Between a quadcopter's battery and its flat deck goes something that stops the pack from sliding and keeps it off the screw heads; 300 a year. With the frame's centre as datum and y rearward, heads 5.7 mm across and 1.65 mm high stand at (±21.6, ±21.6), and flush screws lie at (±9, 59.4). The deck is 36 mm wide at its waist and narrows towards the tail, to 30.5 mm at y = 50. Straps pass through two pairs of rounded four-sided slots, mirrored about the centreline, with corners at (4.7, -5), (10.4, -11), (10.4, 11.8), (4.7, 17.6) and at (4.7, 26), (9.5, 29.8), (7.8, 49.5), (4.7, 49.5). The lead comes up through an opening that ends at y = -21.7. The strapped pack can press down with 35 N.

Grip calls for rubber, and the screw heads set its thickness: 2 mm stands 0.35 mm above them before the strap squeezes it. I choose self-adhesive EPDM sheet, which stays put when the pack is changed.

The pad is 34.8 mm wide and runs from y = -14.8 to 54. That keeps it behind the lead opening, inside the deck's edge and about 2 mm from the nearest screw heads, and it stops short of the flush screws at the tail. The sides taper rearward.

The strap slots repeat those of the deck exactly, so the pad can be lined up by them and a strap passes straight through. The outline is cut from flat sheet by program, which needs no cutting die. How far the rubber yields under a tight strap is to be tested.

The part in CadQuery (millimetres):

```python
"""Battery pad."""

import math
import cadquery as cq

PAD_T = 2
SLOT_X = 4.7
FRONT_SLOT = [(SLOT_X, -5, 4), (10.4, -11, 1.5), (10.4, 11.8, 3), (SLOT_X, 17.6, 1.5)]
REAR_SLOT = [(SLOT_X, 26, 1.5), (9.5, 29.8, 3), (7.8, 49.5, 1.4), (SLOT_X, 49.5, 1.4)]
PAD = [(17.4, -14.8, 2), (17.4, 12, 150), (14.5, 50, 5), (9, 54, 5)]


def rounded(corners):
    """A plate, PAD_T thick, through counterclockwise corners x, y, radius."""
    points = [cq.Vector(x, y) for x, y, r in corners]
    arcs = []
    for i, (x, y, r) in enumerate(corners):
        to_last = (points[i - 1] - points[i]).normalized()
        to_next = (points[(i + 1) % len(points)] - points[i]).normalized()
        setback = r / math.tan(to_last.getAngle(to_next) / 2)
        arcs.append((points[i] + to_last * setback, points[i] + to_next * setback, r))

    outline = cq.Workplane("XY").moveTo(arcs[-1][1].x, arcs[-1][1].y)
    for start, end, r in arcs:
        outline = outline.lineTo(start.x, start.y).radiusArc((end.x, end.y), -r)
    return outline.close().extrude(PAD_T)


def mirrored(half):
    """The corners of a whole outline, from those on its +x side, front to rear."""
    return half + [(-x, y, r) for x, y, r in reversed(half)]


def strap_slots():
    return rounded(FRONT_SLOT).union(rounded(REAR_SLOT)).mirror("YZ", union=True)


result = rounded(mirrored(PAD)).cut(strap_slots())
```
